- Backbone of a 66 g toy quadcopter car: holds cell, board and rear motor mount under the shell. Origin midway between the rotors; y to the tail, z from the floor.
- Shell underside: z 20.4, with peg holes 1.4 mm wide at (±16.3, -1.6). It is open for board and motor mount within x ±13.6, from y -10.4 to 73. Screw bosses end at (0, -24.6, 20.4) and (0, 76.1, 12).
- Canopy screws pass up at (±16.3, -5) and (±15.8, 17).
- Board underside at z 24.2: screws at (0, -5.4) and (±10.4, 31), 1.4 mm peg holes at (±7.5, -5.8). A socket 6 x 4.5 x 5 mm hangs below it at (0, 33). The jack at (0, 15.2) and the switch at (0, 27) on its top are pushed down in use.
- Rear motor mount on z 20.4: 1.4 mm peg holes at (±8, 44.2), screws from above at (±6.5, 50.8). It brings 16 N down at y 45.
- Cell: 20 x 37 x 6.5 mm, centred at y 2, with a 2 mm foam pad above, 16 x 26 mm and centred at y 0. It may swell by a tenth, runs warm and loads its door with 14 N. Its 1.6 mm leads leave to the rear at x ±3.6, z 13.2.
- Cell door: 1.1 mm thick, with cooling slots. Its two captive screws are 8 mm long, with a plain waist of 4.2 mm under the head.
- All screws are 1.4 mm tapping screws; those of board and motor mount are 4 mm long.
- 55 mm propellers turn at (±32.5, ±45), up to z 11: cover as little of their discs as possible.
- 100,000 a year.

Shell and motor mount both meet the chassis at z = 20.4, so it is a 0.8 mm plate at that height, injection moulded in PP, with walls and ribs below and posts above.

The cell's bay hangs from the plate: 21.2 x 38 mm and 8.2 mm deep, which squeezes the pad by 0.3 mm and leaves it soft enough for 0.65 mm of swelling. Six windows in its roof save mass, but the pad covers most of their area, so they hardly air the cell: it has to cool through the slots in its door. Notches in the rear wall grip the leads, and a boss at each end takes a door screw. The 1.6 mm bore in each boss is 3.8 mm deep, as long as the captive screw's thread and point, and then tapers to the pilot hole. A bore that only clears the waist leaves 3.35 mm between the door and the pilot hole, so the thread runs back into the door before it leaves the boss; here it has 4.05 mm and drops clear. Screwed home, it still reaches about 2.9 mm into the pilot hole.

Behind the bay the plate narrows to 20 mm under the motor mount, where it still covers 5 mm of each rear disc's edge, and to 8 mm behind it. Ribs 1.0 mm thick at their lowest edge and 1.1 mm at the plate run back from the bay, and two more make the tail a channel, at most about 4 mm deep below the plate. It slopes down to the boss at z = 12, so the load is carried at both ends. Its strength in a hard landing is to be tested.

Pegs of 1.3 mm locate shell, board and mount before any screw goes in.

CAD program (CadQuery, mm):

```python
"""Chassis."""

import math
import cadquery as cq

ROTOR_Y = 45
PROP_D = 55
WALL = 0.8
DRAFT = 1.5
PILOT_D = 1.1
CLEAR_D = 1.6
BOSS_D = 3.2
PEG_D = 1.3
PEG_OUT = 1.5
BASE = -4  # below() reaches under the floor
TAIL_EDGE = ROTOR_Y + PROP_D / 2 + 0.5  # the shell's tail rail begins behind the blades and is their bumper
TAIL_Y, TAIL_Z = TAIL_EDGE + 3.1, 12  # middle of the shell's tail rail; the chassis passes under its rim at this height
DECK_Z = 20.4  # the chassis lies against the shell here
FOOT_Y = 53
CELL_W, CELL_L, CELL_T, CELL_Y = 20, 37, 6.5, 2
PAD_T = 2
PAD_SQUEEZE = 0.3
BAY_X, BAY_Y = CELL_W / 2 + 0.6, (CELL_Y - CELL_L / 2 - 0.5, CELL_Y + CELL_L / 2 + 0.5)  # half width, ends
BAY_Z = DECK_Z - WALL - CELL_T - PAD_T + PAD_SQUEEZE  # lower edge
CELL_LEAD_X = 3.6
CELL_LEAD_Z = 13.2
RIB_T, RIB_X, RIB_Z = 0.9, 9.2, 13.7  # two ribs run back from the bay and carry the rear motors: thickness where their draft starts, place, lowest edge
KEEL_X, KEEL_H, KEEL_Y = 3.4, 3.6, (41.5, 54, TAIL_EDGE - 0.6)  # the tail is a channel that falls to the rail: its ribs, their depth, and where it starts, bends and lands
PLATE = [(3, -27.5, 2.5), (4.5, -18, 1), (11.6, -18, 1.5), (11.6, -7.4, 0.5), (19, -7.4, 2), (18.5, 0.2, 2), (11.6, 2, 2), (11.6, 12, 2), (18.5, 14.5, 2), (18.5, 20, 2),
         (12.4, 24, 2), (12.4, 33, 8), (10, 42, 8), (10, 53.5, 2), (4, 53.5, 1), (4, TAIL_Y + 2.2, 2)]  # half
ROOF_WINDOWS, ROOF_WINDOW_W, ROOF_WINDOW_L = [(4.2, -12.5), (4.2, 2.5), (4.2, 11)], 6, 6  # lighten the bay's roof; the pad covers most of their area
CHASSIS_SCREWS = [(0, -24.6, DECK_Z), (0, TAIL_Y, TAIL_Z)]  # x, y and the foot of the shell's boss
CHASSIS_PEGS = [(16.3, -1.6), (-16.3, -1.6)]
CANOPY_SCREWS = [(16.3, -5), (15.8, 17), (-16.3, -5), (-15.8, 17)]
CARRIER_SCREWS, CARRIER_PEGS = [(6.5, 50.8), (-6.5, 50.8)], [(8, 44.2), (-8, 44.2)]
DOOR_SCREWS, DOOR_BOSS_D, DOOR_T = [(0, BAY_Y[0] - 2.2), (0, BAY_Y[1] + 2.2)], 3.6, 1.1
CAPTIVE_L = 8
WAIST_L = 4.2
BOARD_Z = 24.2
BOARD_SCREWS = [(0, -5.4), (-10.4, 31), (10.4, 31)]
BOARD_PEGS, BOARD_RESTS = [(7.5, -5.8), (-7.5, -5.8)], [(4.5, 17.5), (-4.5, 17.5)]  # the rests bear the push on jack and switch
CELL_SOCKET_AT = (0, 33)
CELL_SOCKET = (6, 4.5, 5)
CELL_LEAD_D = 1.6


def slope(degrees):
    return math.tan(math.radians(degrees))


def group(shapes):
    """Several solids on one workplane."""
    return cq.Workplane("XY").newObject(shapes)


def both(shape):
    """A shape and its mirror image across the centre line."""
    return [shape, shape.mirror("YZ")]


def whole(half):
    """A closed outline from its right half, which runs from front to rear."""
    return half + [(-x, y, r) for x, y, r in half[::-1] if x]


def outline(corners, z=0, grow=0):
    """An anticlockwise polygon with round corners, moved outward by grow."""
    points, ends, edges = [cq.Vector(x, y, z) for x, y, _ in corners], [], []
    for k, (_, _, r) in enumerate(corners):
        a, b = (points[k] - points[k - 1]).normalized(), (points[(k + 1) % len(points)] - points[k]).normalized()
        turn = math.atan2(a.cross(b).z, a.dot(b))
        out = cq.Vector((a + b).y, -(a + b).x, 0).normalized()
        corner = points[k] + out * (grow / math.cos(turn / 2))
        radius = max(r + grow * math.copysign(1, turn), 0.2) if r else 0
        reach = radius * math.tan(abs(turn) / 2)
        ends.append((corner - a * reach, corner + b * reach, a))
    for k, (start, end, way) in enumerate(ends):
        edges.append(cq.Edge.makeLine(ends[k - 1][1], start))
        if corners[k][2]:
            edges.append(cq.Edge.makeTangentArc(start, way, end))
    return cq.Wire.assembleEdges(edges)


def prism(corners, z0, z1, draft=DRAFT, grow=0):
    """The outline at z0, drawn to z1; it narrows that way by the draft, and widens if the draft is negative."""
    return cq.Solid.makeLoft([outline(corners, z0, grow), outline(corners, z1, grow - abs(z1 - z0) * slope(draft))], True)


def oblong(x0, x1, y0, y1, r=0):
    return [(x0, y0, r), (x1, y0, r), (x1, y1, r), (x0, y1, r)]


def post(at, d, z0, z1, draft=1):
    """A round post or pin, d across at z0, that narrows toward z1 by the draft."""
    way = math.copysign(1, z1 - z0)
    return cq.Solid.makeCone(d / 2, d / 2 - abs(z1 - z0) * slope(draft), abs(z1 - z0), cq.Vector(*at, z0), cq.Vector(0, 0, way))


def pin(at, d, z0, z1):
    return cq.Solid.makeCylinder(d / 2, z1 - z0, cq.Vector(*at, z0))


def turned(profile, at, z=0):
    """A profile of (r, z) revolved about z."""
    return (
        cq.Workplane("XZ")
        .polyline(profile)
        .close()
        .revolve(360, (0, 0, 0), (0, 1, 0))
        .rotate((0, 0, 0), (0, 0, 1), 33)
        .translate((*at, z))
        .val()
    )


def below(line, reach=90):
    """All that lies under a line of (y, z), right across."""
    profile = [(line[0][0], BASE - 2), *line, (line[-1][0], BASE - 2)]
    return cq.Workplane("YZ", origin=(-reach, 0, 0)).polyline(profile).close().extrude(2 * reach)


def fin(start, end, thickness, z0, z1):
    """A rib between two points of the plan, this thick at z0, that thickens toward z1."""
    run = cq.Vector(*end) - cq.Vector(*start)
    rib = prism(oblong(0, run.Length, -thickness / 2, thickness / 2), z0, z1, -0.6)
    return rib.rotate(cq.Vector(0, 0, 0), cq.Vector(0, 0, 1), math.degrees(math.atan2(run.y, run.x))).translate(cq.Vector(*start))


def peg(at, z):
    """A locating peg that stands on z, with a pointed lead-in."""
    r = PEG_D / 2
    return turned([(0, -0.3), (r, -0.3), (r, PEG_OUT - 0.6), (r - 0.3, PEG_OUT), (0, PEG_OUT)], at, z)


def pilot(at, z0, z1):
    """The cored hole of a tapping screw, which enters at z0 through a chamfer."""
    r, way = PILOT_D / 2, math.copysign(1, z1 - z0)
    return turned([(0, z0 - 0.2 * way), (r + 0.45, z0 - 0.2 * way), (r, z0 + 0.25 * way), (r, z1), (0, z1)], at)


def deck(drop=0):
    """The top of the chassis' plate as (y, z), or a line so far below it."""
    return [(y, z - drop) for y, z in ((-45, DECK_Z), (KEEL_Y[1], DECK_Z), (KEEL_Y[2], TAIL_Z), (100, TAIL_Z))]


def ribs_over(start, end, under):
    """A pair of ribs under the plate, along this line of the plan, with this lower edge of (y, z)."""
    return cq.Workplane(obj=fin(start, end, RIB_T, BAY_Z - 1, DECK_Z)).cut(below(under)).mirror("YZ", union=True)


form = (
    cq.Workplane(obj=prism(whole(PLATE), DECK_Z + 1, BAY_Z - 3, -1))
    .intersect(below(deck()))
    .union(group([post(at, d, BOARD_Z, DECK_Z - 0.2, -1) for places, d in ((BOARD_SCREWS, BOSS_D), (BOARD_PEGS, 2.1), (BOARD_RESTS, 1.4)) for at in places]))
    .union(group([peg(at, BOARD_Z) for at in BOARD_PEGS] + [peg(at, DECK_Z) for at in CHASSIS_PEGS + CARRIER_PEGS]))
    .cut(group([pilot(at, BOARD_Z, DECK_Z) for at in BOARD_SCREWS] + [pilot(at, DECK_Z, DECK_Z - 3.8) for at in CARRIER_SCREWS]))
)

roof, bay, (x, y) = DECK_Z - WALL, oblong(-BAY_X, BAY_X, *BAY_Y, 0.8), CELL_SOCKET_AT
w, l = (size / 2 + 0.7 for size in CELL_SOCKET[:2])
back, notch, (start, bend, land) = BAY_Y[1] + WALL / 2, CELL_LEAD_D / 2 - 0.05, KEEL_Y

walls = (
    cq.Workplane(obj=prism(bay, BAY_Z, DECK_Z, -0.7, WALL))
    .cut(prism(bay, BAY_Z, DECK_Z, 0.7))
    .cut(group(both(prism(oblong(CELL_LEAD_X - notch, CELL_LEAD_X + notch, back - 1.5, back + 1.5), CELL_LEAD_Z + 1.2, BAY_Z - 1, -2))))  # these notches grip the cell's leads
    .union(ribs_over((RIB_X + 0.8, back), (RIB_X - 0.4, FOOT_Y - 0.8), [(back - 1, RIB_Z), (y, RIB_Z), (bend, roof - 2)]))
    .union(ribs_over((KEEL_X, start), (KEEL_X, land + 1), [(start - 1, roof - KEEL_H), (bend, roof - KEEL_H), (land - 8, TAIL_Z - WALL - 0.3), (land + 2, TAIL_Z - WALL - 0.3)]))
    .union(group([fin((-RIB_X, at), (RIB_X, at), RIB_T, roof - 2.6, DECK_Z) for at in (start, CARRIER_SCREWS[0][1])]))
    .union(group([web for ear_x, ear_y in CANOPY_SCREWS[:2] for web in both(fin((BAY_X + WALL / 2, ear_y + 2.3), (ear_x + 1, ear_y + 2.3), RIB_T, roof - 2, DECK_Z))]))  # stiffen the ears
    .union(group([post(at, DOOR_BOSS_D, BAY_Z, DECK_Z, -0.7) for at in DOOR_SCREWS] + [post(at, BOSS_D, DECK_Z - 4.6, DECK_Z, -1) for at in CARRIER_SCREWS]))
)

window = prism(oblong(-ROOF_WINDOW_W / 2, ROOF_WINDOW_W / 2, -ROOF_WINDOW_L / 2, ROOF_WINDOW_L / 2, 1.5), roof - 1, DECK_Z + 1)
recess, end = BAY_Z + CAPTIVE_L - WAIST_L, BAY_Z + CAPTIVE_L - DOOR_T + 0.7  # the bore is as deep as the door screw's thread is long, so that it drops clear
bore, hole = CLEAR_D / 2, PILOT_D / 2  # one tapers into the other, so that the core pin draws

room = (
    below(deck(WALL))
    .cut(walls)
    .union(prism(oblong(x - w, x + w, y - l, y + l, 0.8), roof - 1, DECK_Z + 1))  # the cell's socket looks through here
    .union(group([window.translate(cq.Vector(side * across, along, 0)) for across, along in ROOF_WINDOWS for side in (1, -1)]))
    .union(group([turned([(0, BAY_Z - 1), (bore, BAY_Z - 1), (bore, recess), (hole, recess + 0.25), (hole, end), (0, end)], at) for at in DOOR_SCREWS]))
    .union(group([pin((across, along), CLEAR_D, z - 2, z + 1) for across, along, z in CHASSIS_SCREWS + [(*at, DECK_Z) for at in CANOPY_SCREWS]]))
)

result = form.cut(room)
```
